Design the underside of a 21 g indoor toy quadcopter: belly, arm undersides and feet. 100,000 a year; simple tooling. It must survive a 1.5 m fall on one foot, 0.31 J.

Datum: floor, midway between the motors; x aft, y right, z up, in mm.

- Upper shell: rim at z 7.2, climbing to 14.5 at the motors and 12.7 at the nose. Bosses of 3.1 diameter, 1.1 pilot holes, faces at z 7.9, at (-15.7, ±6.5) and (11.65, ±12.2). Outside each motor, a springy strap of inner radius 4.8 with a 3 wide window from z 13.5 up. The gate leaves a mark on the right rim at x -4.9.
- Its wall notches, to be closed, narrow by about 1 from rim to top: left, x 0, 11.6 wide, top z 14.8; right, x 0.5, 8.2 wide, top 15.8; rear, 16.3 wide, top 13.7, leaving a memory card free (y -5 to 6, z 12.5 to 13.6).
- Motors: 6 diameter at (±21.5, ±21.5), undersides at z 5.4; two 0.5 leads run inward.
- Battery: 24 x 17 x 6.5 with its taped end, x -9.6 to 14.4; ceiling z 12.37, 0.7 for swelling.
- Lens hole: 3.5 diameter at (-21.4, 0, 12.7), facing forward, 14° down.
- To be backed up from below: camera, 5.6 square, 2.7 to 5.0 behind the lens hole's face; USB socket, on the left at x 0, 7.4 wide, underside z 15.05; card socket, x -0.1 to 15.8, y -6.8 to 7.0, underside z 12.42.

At 100,000 a year with simple tooling, this is one injection moulding in ABS, from two plates without slides. Everything therefore opens up or down: the belly windows, the half lens hole, and three tongues that rise into the notches with 0.1 mm of play. The rear tongue is cut down to z 11.7 behind the card to let it out.

Walls are 0.9 mm. The belly's inner face at z 5.1 leaves the battery its 0.7 mm to swell. Ribs and posts guide it with about 0.25 mm of play. Three of these ribs rise to 0.15 mm under the USB socket and the card socket's rear corners, to back them up; two more cradle the camera, 0.05 mm below it. A pocket 0.3 mm deep in the right rim clears the gate's mark.

The bosses land on seats 1.0 mm thick, with counterbores below for 1.4 mm screws. At each motor a lug reaches 0.3 mm past the strap's inner face, with a 20 degree lead-in, and snaps into its window.

Each foot is two crossed, U-shaped ribs about 2 mm wide, open to the air. A post ends 0.15 mm under the motor to back it up in a fall. Three of the four legs stand 0.12 mm off its lower rim; in the inner one, a groove 0.85 mm deep lets the leads past. No sum here shows that foot and arm survive the 0.31 J: complete craft with the first mouldings, ballasted to 21 g, must be dropped from 1.5 m on to each foot before the part is released.

The part in build123d (millimetres):

```python
"""Lower shell."""

import math
from functools import cache
from itertools import accumulate
from build123d import *

MOTOR_PITCH = 43.0
ARM_REACH = MOTOR_PITCH / math.sqrt(2)
ARMS = {"front left": 225, "front right": 135, "rear right": 45, "rear left": 315}
WALL = 0.9
DRAFT = 1.2
SKIRT_Z = 3.0  # the upper skins start here, and are cut off at the seam
PLAY = 0.1  # along the seam, round the tongues, and at the card socket's mouth
SPARE = 0.15  # left at catches and back stops, so that the shells seat on their bosses alone
SEAM_Z, POD_SEAM_Z, NOSE_SEAM_Z = 7.2, 14.5, 12.7
SEAM_CLIMB = [(13.5, SEAM_Z), (20.5, 9.5), (26.0, POD_SEAM_Z)]  # distance from the middle, z
NOSE_RAMP = (-15.6, -19.8)  # x where it starts and ends
GATE_X, GATE_POCKET = -4.9, (2.1, 0.3)  # length and depth of a relief in the lower rim, for the mark of the upper shell's gate
REAR_X = 16.7
BELLY_Z, BILGE = 4.2, (1.4, 2.9)
FLOOR_Z = BELLY_Z + WALL
BELLY = [
    (REAR_X, 0.0, 0, 2.9), (REAR_X, 3.5, 0, 2.9), (16.55, 6.8, 0, 2.9), (15.4, 9.0, 0, 2.9), (14.0, 10.1, 0, 2.9),
    (11.8, 10.65, 0, 2.9), (8.5, 10.95, 0, 2.9), (4.5, 11.05, 0, 2.9), (0.0, 11.05, 0, 2.9), (-4.5, 11.05, 0, 2.9),
    (-9.0, 11.0, 0, 2.9), (-12.5, 10.75, 0, 3.2), (-15.2, 10.2, 0.1, 3.8), (-17.1, 9.3, 0.35, 5.0), (-18.8, 7.85, 0.9, 7.1),
    (-20.2, 6.2, 1.6, 8.4), (-21.3, 4.5, 2.2, 8.4), (-22.1, 2.4, 2.7, 8.4), (-22.3, 0.0, 2.85, 8.4),
]
BELLY_LEVELS = [0, 0.2, 0.6, 1.2, 2.0, 3.0, 4.1, 5.3, 6.6, 8.0, 9.5]
GRILLE = [  # the windows' corners on the right side; those on the centre line are mirrored into one
    [(10.1, 0), (10.1, 3.5), (13.5, 6.4), (14.1, 0)],
    [(1.75, 0), (1.75, 2.5), (7.35, 2.5), (7.35, 0)],
    [(-6.35, 0), (-6.35, 2.5), (-0.75, 2.5), (-0.75, 0)],
    [(-13.2, 0), (-12.6, 6.8), (-9.3, 3.8), (-9.3, 0)],
    [(1.75, 5.1), (1.75, 8.05), (10.6, 7.7), (8.2, 5.1)],
    [(-0.75, 5.1), (-7.3, 5.1), (-10.0, 8.05), (-0.75, 8.05)],
]
SIDE_Y = 11.05
TONGUES = [(0.0, 5.7, 5.15, 14.7, -1), (0.5, 4.0, 3.5, 15.7, 1)]
TONGUE_CORNER = 0.9
REAR_TONGUE = (8.05, 7.5, 13.6)  # half width at the seam and at the top, top z
CARD_SLOT = (-5.2, 11.7)  # left end, sill z
ARM = [(11.0, 3.2, 4.7, 13.3), (14.0, 3.15, 4.8, 13.0), (17.0, 3.05, 5.5, 13.0), (19.5, 2.95, 6.6, 13.6),
       (22.0, 2.85, 7.5, 15.0), (24.0, 2.8, 7.8, 16.5), (26.0, 2.8, 7.4, 17.9), (28.0, 2.8, 7.0, 18.3)]
ARM_BLEND, POD_BLEND = 1.0, 0.6
POD_TOP_Z = 21.6
COLLAR_R = 4.7
CUP_Z, CUP_SLANT, CUP_R = 9.1, 35, 4.3
LIP = 1.0
CATCH_Z, LUG_R, LUG_WIDTH = 13.5, 5.1, 2.7
LEAD_IN = 20  # degrees, on the lug and inside the strap's bar
FOOT = [(0.4, 0), (1.85, 0.42), (3.05, 1.75), (4.0, 5.5)]  # radius and z along the ribs' outer curve
FOOT_TOP = (4.35, 13.0)
FOOT_ROOM = [(0.4, 0.92), (1.45, 1.35), (2.22, 2.4), (3.12, 5.6)]
FOOT_ROOM_TOP = (3.65, 18.0)
FOOT_RIB, POST_D = 2.1, 1.5
LEAD_WAY_AT, LEAD_WAY_R = 2.5, 1.35  # 0.85 deep beside the can
SCREWS = [(-15.7, -6.5), (-15.7, 6.5), (11.65, 12.2), (11.65, -12.2)]
SEAT_Z = 6.9
BOSS_Z = 7.9
BOSS_D = 3.1
COUNTERBORE_D = 2.7
SOCKET_D = 5.1
SCREW_HOLE = 1.6
MOTOR_LENGTH = 15.0
CAP_OUT = 0.2
MOTOR_Z = POD_TOP_Z - LIP - MOTOR_LENGTH
LENS_X, LENS_TILT, LENS_D = -21.4, 14, 3.5
CAMERA_BACK = 5.0
CAMERA_SIZE = 5.6
BOARD_THICK, STACK = 0.8, 2.5  # thickness of the two circuit boards above the battery, and the gap between them
FLIGHT_Z = 17.4
RECORDER_Z = FLIGHT_Z - STACK - BOARD_THICK
RIB, RIB_X = 1.0, 0.5
USB_SHELL = (7.4, 2.35)
CARD_SOCKET_AT, CARD_SOCKET = (7.7, 0.1), (15.95, 13.85, 1.68)  # the card stands 0.8 out of the rear wall, which is the push that frees it
CELL, CELL_CORNER, CELL_FRONT, CELL_PLAY = (23.0, 17.0, 6.5), 1.5, -9.6, 0.25
TAPE_NOSE = 1.0
CELL_POST_Y, CELL_POST_D, REAR_STOP_Y = 6.9, 1.9, 6.3
LOW = (Align.CENTER, Align.CENTER, Align.MIN)
HIGH = (Align.CENTER, Align.CENTER, Align.MAX)
ARM_PLACES = [Rot(0, 0, angle) for angle in ARMS.values()]
LENS_PLANE = Plane((LENS_X, 0, NOSE_SEAM_Z), x_dir=(0, -1, 0), z_dir=(-math.cos(math.radians(LENS_TILT)), 0, -math.sin(math.radians(LENS_TILT))))


def lean(height, degrees=DRAFT):
    return height * math.tan(math.radians(degrees))


def slope(rows, k, column):
    before, after = rows[max(k - 1, 0)], rows[min(k + 1, len(rows) - 1)]
    return (after[column] - before[column]) / (after[0] - before[0])


def slanted(height, degrees):
    """A plane through the pod's axis at that height, rising outward by that angle."""
    return Plane((0, 0, height)).rotated((0, -degrees, 0))


def whole(half):
    """An outline from its right half."""
    return [p for p in half if p[1]] + [(x, -y) for x, y in half[::-1] if y]


@cache
def belly(inset=0.0):
    """The belly's skin, or a body so far within it, through level outlines that draw in along the bilge."""
    plan = [Vector(x, y) for x, y, _, _ in BELLY]
    ring = [Vector(plan[1].X, -plan[1].Y), *plan, Vector(plan[-2].X, -plan[-2].Y)]
    chords = [0.0, *accumulate((b - a).length for a, b in zip(plan, plan[1:]))]
    sections = []
    for level in BELLY_LEVELS:
        points = []
        for before, after, (x, y, chin, height) in zip(ring, ring[2:], BELLY):
            inward = Vector(before.Y - after.Y, after.X - before.X).normalized()
            bilge = (BILGE[0] - 0.7 * inset) * (1 - min(level / (BILGE[1] - 0.7 * inset), 1)) ** 3
            under = height - level - inset
            points.append(Vector(x, y, BELLY_Z + inset + level) + inward * (inset * (1 + chin / 15) + bilge + chin * under / height + lean(under, 1.5)))
        sections.append(Wire([Edge.make_spline([(p.X, side * p.Y, p.Z) for p in points], [(0, side, 0), (0, -side, 0)], parameters=chords, scale=False) for side in (1, -1)]))
    return Solid.make_loft(sections)


@cache
def arm(side, inset=0.0):
    """An arm along +x: its arched top (side 1) or its keel (side -1), with drafted flanks that run on past the seam."""
    (r0, z0), _, (r1, z1) = SEAM_CLIMB
    sections, column = [], 3 if side > 0 else 2
    for k, row in enumerate(ARM):
        x, half = row[0], row[1] - inset
        seam = z0 + (z1 - z0) * min(max((x - r0) / (r1 - r0), 0), 1) ** 2
        crest = row[column] - side * inset * math.hypot(1, slope(ARM, k, column))
        base = SKIRT_Z - inset if side > 0 else POD_SEAM_Z + 2 + inset
        depth = min(abs(crest - seam) + 0.3, 4.2 - inset)
        heights = [base] + [crest - side * depth * share for share in (1.3, 0.75, 0.28)]
        poles = [(half - lean(side * (z - seam), 1.5), z) for z in heights] + [(half * 0.42, crest)]
        poles = [(x, y, z) for y, z in poles] + [(x, -y, z) for y, z in poles[::-1]]
        arch = Edge.make_bspline(poles, [0, 0, 0, *range(8), 7, 7, 7], 3)
        sections.append(Wire([arch, Edge.make_line(poles[-1], poles[0])]))
    return Solid.make_loft(sections)


@cache
def under_seam(lift=0.0, reach=45.0, floor=-2.0):
    """All that lies under the seam between the shells."""
    with BuildPart() as part:
        with BuildSketch(Plane.XZ):
            with BuildLine():
                climb = ThreePointArc(*[(r, z + lift) for r, z in SEAM_CLIMB])
                Polyline(climb @ 1, (reach, POD_SEAM_Z + lift), (reach, floor), (0, floor), (0, SEAM_Z + lift), climb @ 0)
            make_face()
        revolve(axis=Axis.Z)
        with BuildSketch(Plane.XZ):
            Polygon((NOSE_RAMP[0], SEAM_Z + lift), (NOSE_RAMP[1], NOSE_SEAM_Z + lift), (-26, NOSE_SEAM_Z + lift), (-26, SEAM_Z - 1), (NOSE_RAMP[0], SEAM_Z - 1), align=None)
        extrude(amount=10.6, both=True)
    return part.part


@cache
def lens_cut():
    """The flat on the nose and the lens hole, half of them in each shell."""
    with BuildPart() as part:
        with Locations(LENS_PLANE):
            Cylinder(7, 3, align=LOW)
            Cylinder(LENS_D / 2, 4.4)
    return part.part


def tongue_outline(middle, base, top, height, more=0.0, foot=SEAM_Z):
    """A tongue seen from the side, with its top corners rounded."""
    half = [(base + more + (top - base) * (z - SEAM_Z) / (height - SEAM_Z), z) for z in (foot, height + more)]
    with BuildSketch() as outline:
        Polygon(*[(middle + x, z) for x, z in half], *[(middle - x, z) for x, z in half[::-1]], align=None)
        fillet(outline.vertices().group_by(Axis.Y)[-1], TONGUE_CORNER + more)
    return outline.sketch


def bullet(curve, top, more=0.0):
    """A round-nosed body along three tangent arcs from its flat tip, and on straight to the top."""
    curve = [(r + more, z - more) for r, z in curve]
    with BuildPart() as part:
        with BuildSketch(Plane.XZ):
            with BuildLine():
                toe = TangentArc(*curve[:2], tangent=(1, 0.08))
                heel = TangentArc(*curve[1:3], tangent=toe % 1)
                TangentArc(*curve[2:], tangent=heel % 1)
                Polyline(curve[-1], (top[0] + more, top[1]), (0, top[1]), (0, curve[0][1]), curve[0])
            make_face()
        revolve(axis=Axis.Z)
    return part.part


def foot_room(more=0.0):
    """The room for the motor's lower end, with a groove on the inner side in which the leads pass its can."""
    with BuildPart() as part:
        with BuildSketch(Plane.XZ.shift_origin((-LEAD_WAY_AT, 0, 0))):
            radius = LEAD_WAY_R + more
            Polygon((0, 4.0), (radius - 1.0, 4.0), (radius, 5.3), (radius + 0.55, FOOT_ROOM_TOP[1]), (0, FOOT_ROOM_TOP[1]), align=None)
        revolve(axis=Axis((-LEAD_WAY_AT, 0, 0), (0, 0, 1)))
        add(bullet(FOOT_ROOM, FOOT_ROOM_TOP, more))
    return part.part


@cache
def cage():
    """A foot, still solid: two crossed ribs that become U-shaped round the motor's lower end."""
    with BuildPart() as part:
        add(bullet(FOOT, FOOT_TOP))
        with BuildSketch(Plane.XY.offset(-1)):
            Rectangle(12, FOOT_RIB - 0.15)
            Rectangle(FOOT_RIB - 0.15, 12)
        extrude(amount=15, taper=-0.6, mode=Mode.INTERSECT)
        # the inner rib is thickened round the leads' way
        with BuildSketch(Plane.XZ):
            Polygon((-3.2, 3.8), (-4.6, 4.5), (-4.8, 7.9), (-3.2, 7.9), align=None)
        extrude(amount=FOOT_RIB / 2 - 0.08, both=True)
    return part.part


@cache
def lug():
    """The catch over a strap's bar, curved like it."""
    land, top = CATCH_Z + SPARE + 0.1, POD_SEAM_Z + 0.1
    half_angle = math.degrees(math.asin(LUG_WIDTH / 2 / LUG_R))
    with BuildPart() as part:
        with BuildSketch(Plane.XZ.rotated((0, 0, -half_angle))):
            Polygon((4.2, CATCH_Z + SPARE), (LUG_R, CATCH_Z + SPARE), (LUG_R, land), (LUG_R - lean(top - land, LEAD_IN), top), (4.2, top), align=None)
        revolve(axis=Axis.Z, revolution_arc=2 * half_angle)
    return part.part


@cache
def lower_limb():
    """An arm's keel with the slanted cup, its lug and the foot."""
    top = POD_SEAM_Z + 2
    with BuildPart() as cup:
        with BuildSketch(Plane.XZ):
            with BuildLine():
                flank = ThreePointArc((COLLAR_R + 0.05, top), (COLLAR_R - 0.14, 10.5), (CUP_R - 0.1, BELLY_Z))
                Polyline(flank @ 1, (0, BELLY_Z), (0, top), flank @ 0)
            make_face()
        revolve(axis=Axis.Z)
        split(bisect_by=slanted(CUP_Z, CUP_SLANT), keep=Keep.TOP)
    with BuildPart() as limb:
        add(arm(-1))
        with Locations((ARM_REACH, 0, 0)):
            add(cup)
        fillet([e for e in limb.edges(Select.NEW) if e.length > 3 and e.bounding_box().min.Z < POD_SEAM_Z], POD_BLEND)
        with Locations((ARM_REACH, 0, 0)):
            add(cage())
            add(foot_room(), mode=Mode.SUBTRACT)
        # the post that backs up the motor in a hard landing, or when its propeller is pressed on
        with Locations((ARM_REACH, 0, 0.5)):
            Cone(POST_D / 2 + 0.06, POST_D / 2, MOTOR_Z - CAP_OUT - SPARE - 0.5, align=LOW)
        with Locations((ARM_REACH, 0, 0)):
            add(lug())
    return limb.part


@cache
def tongues():
    """The three tongues that close the upper shell's notches. The ribs on the side ones lead the cell in, and the left one backs up the USB socket."""
    root, foot = SEAM_Z - 0.2, FLOOR_Z - 0.2
    with BuildPart() as part:
        for middle, base, top, height, side in TONGUES:
            with BuildPart(mode=Mode.ADD):
                with BuildSketch(Plane.YZ):
                    face = SIDE_Y - 0.06
                    corners = [(face - 1.35, foot), (face - 1.0, foot), (face - 0.45, root - 0.7), (face, root), (face - lean(10), root + 10), (face - 1.2, root + 10)]
                    Polygon(*[(side * y, z) for y, z in corners], align=None)
                extrude(amount=7, both=True)
                with BuildSketch(Plane.XZ):
                    add(tongue_outline(middle, base, top, height, foot=foot))
                extrude(amount=13, both=True, mode=Mode.INTERSECT)
            guide = CELL[1] / 2 + CELL_PLAY
            rest = FLIGHT_Z - USB_SHELL[1] - SPARE if side < 0 else RECORDER_Z - 0.5
            steps = [(guide - 0.05, FLOOR_Z - 0.3), (guide + 0.05, 10.5), (9.5, rest), (10.3, rest), (10.3, 6.2), (9.6, FLOOR_Z - 0.3)]
            sections = [Wire.make_polygon([(RIB_X + way * (RIB / 2 + lean(RECORDER_Z - z, 0.6)), side * y, z) for y, z in steps]) for way in (-1, 1)]
            add(Solid.make_loft(sections, ruled=True))
        base, top, height = REAR_TONGUE
        for z, half, outer, inner in ((foot, base + 0.1, REAR_X - 0.9, REAR_X - 1.33), (root, base + 0.03, REAR_X - 0.08, REAR_X - 1.28), (height, top, REAR_X - 0.15, REAR_X - 1.17)):
            with BuildSketch(Plane.XY.offset(z)):
                Polygon(*whole([(outer, 6.3), (outer - 0.2, 7.0), (outer - 0.2 - 0.6 * (half - 7), half), (inner - 0.2 - 0.5 * (half - 7), half), (inner, 6.3)]), align=None)
        loft(ruled=True)
        with Locations((REAR_X, CARD_SLOT[0], CARD_SLOT[1])):
            Box(5, 14, 3, align=(Align.CENTER, Align.MIN, Align.MIN), mode=Mode.SUBTRACT)
        # room for the card socket's mouth
        with BuildSketch(Plane.XY.offset(RECORDER_Z - CARD_SOCKET[2] - SPARE)), Locations((CARD_SOCKET_AT[0] + 0.15, CARD_SOCKET_AT[1])):
            Rectangle(CARD_SOCKET[0] + 2 * PLAY, CARD_SOCKET[1] + 4 * PLAY)
        extrude(amount=2, taper=-2, mode=Mode.SUBTRACT)
    return part.part


@cache
def lower_fittings():
    """The front screws' bosses, the camera's cradle and the tapered stops at both ends of the cell, of which the rear pair backs up the card socket's corners."""
    with BuildPart() as part:
        with Locations(*[(x, y, BELLY_Z) for x, y in SCREWS[:2]]):
            Cone(SOCKET_D / 2 + 0.1, SOCKET_D / 2, BOSS_Z + 0.5 - BELLY_Z, align=LOW)
        shoulder = FLOOR_Z + CELL[2] - CELL_CORNER
        with Locations(*[(CELL_FRONT - CELL_PLAY - CELL_POST_D / 2, side * CELL_POST_Y, shoulder) for side in (-1, 1)]):
            Cone(CELL_POST_D / 2 + lean(shoulder - BELLY_Z, 0.7), CELL_POST_D / 2, shoulder - BELLY_Z, align=HIGH)
            Cone(CELL_POST_D / 2, 0.4, 1.5, align=LOW)
        stop, ledge = CELL_FRONT + TAPE_NOSE + CELL[0] + CELL_PLAY, RECORDER_Z - CARD_SOCKET[2] - SPARE
        steps = [(stop - 0.1, BELLY_Z), (stop, shoulder), (stop + 0.6, ledge), (REAR_X - 0.8, ledge), (REAR_X - 0.75, BELLY_Z)]
        for side in (-1, 1):
            add(Solid.make_loft([Wire.make_polygon([(x, side * REAR_STOP_Y + way * (RIB / 2 + lean(ledge - z, 0.6)), z) for x, z in steps]) for way in (-1, 1)], ruled=True))
        front, back = [LENS_PLANE.from_local_coords((0, -CAMERA_SIZE / 2 - 0.05, z)) for z in (-WALL / 2, 0.3 - CAMERA_BACK)]
        steps = [(front.X, front.Z), (back.X, back.Z), (back.X + 0.1, BELLY_Z), (front.X + lean(front.Z - BELLY_Z, LENS_TILT), BELLY_Z)]
        for side in (-1, 1):
            add(Solid.make_loft([Wire.make_polygon([(x, side * 1.8 + way * (RIB / 2 + lean(back.Z - z, 0.6)), z) for x, z in steps]) for way in (-1, 1)], ruled=True))
        add(belly(WALL / 2), mode=Mode.INTERSECT)
    return part.part


@cache
def rear_seats():
    """The seam runs under the rear screws' seats, so these stand up from it into the upper arms' hollows."""
    with BuildPart() as part:
        with BuildSketch(Plane.XY.offset(BOSS_Z)):
            with Locations(SCREWS[2]):
                Circle(SOCKET_D / 2 - 0.2)
            Rectangle(60, BOSS_D + 0.9, rotation=ARMS["rear right"], mode=Mode.INTERSECT)
        extrude(amount=SEAT_Z + 0.1 - BOSS_Z, taper=-2)
        mirror(about=Plane.XZ)
    return part.part


def gate_pocket(more=0.0):
    length, depth = GATE_POCKET
    with BuildPart() as part:
        with BuildSketch(Plane.XY.offset(SEAM_Z - PLAY - depth - more)), Locations((GATE_X, SIDE_Y - WALL / 2)):
            Rectangle(length + 2 * more, 2 * (WALL + more))
        extrude(amount=1, taper=-20)
    return part.part


@cache
def make_lower_shell():
    with BuildPart() as room:
        add(belly(WALL))
        split(bisect_by=LENS_PLANE.offset(-WALL), keep=Keep.BOTTOM)
        with Locations(*ARM_PLACES):
            add(arm(-1, WALL))
    with BuildPart() as rear_bosses:
        with Locations((*SCREWS[2], BELLY_Z)):
            Cone(SOCKET_D / 2 + 0.1, SOCKET_D / 2, BOSS_Z + 0.5 - BELLY_Z, align=LOW)
        add(ARM_PLACES[2] * arm(-1, WALL / 2), mode=Mode.INTERSECT)
        mirror(about=Plane.XZ)
    with BuildPart() as shell:
        add(belly())
        with Locations(*ARM_PLACES):
            add(lower_limb())
        fillet([e for e in shell.edges(Select.NEW) if e.length > 20], ARM_BLEND)
        add(room, mode=Mode.SUBTRACT)
        add(rear_bosses)
        add(under_seam(-PLAY), mode=Mode.INTERSECT)
        add(gate_pocket(), mode=Mode.SUBTRACT)
        add([tongues(), lower_fittings(), rear_seats()])
        with BuildPart(mode=Mode.SUBTRACT):
            add(lens_cut())
            with BuildSketch(Plane.XY.offset(BELLY_Z - 1)) as grille:
                for window in GRILLE:
                    Polygon(*window, align=None)
                mirror(about=Plane.XZ)
                fillet([v for v in grille.vertices() if abs(v.Y) > 1], 0.3)
            extrude(amount=WALL + 1.2)
            # counterbores, and sockets for the upper shell's bosses
            with Locations(*SCREWS):
                with Locations((0, 0, SEAT_Z)):
                    Cylinder(COUNTERBORE_D / 2, 4, align=HIGH)
                    Cylinder(SCREW_HOLE / 2, 2)
                with Locations((0, 0, BOSS_Z)):
                    Cone(BOSS_D / 2 + 0.12, BOSS_D / 2 + 0.22, 3, align=LOW)
    return shell.part


result = make_lower_shell()
```
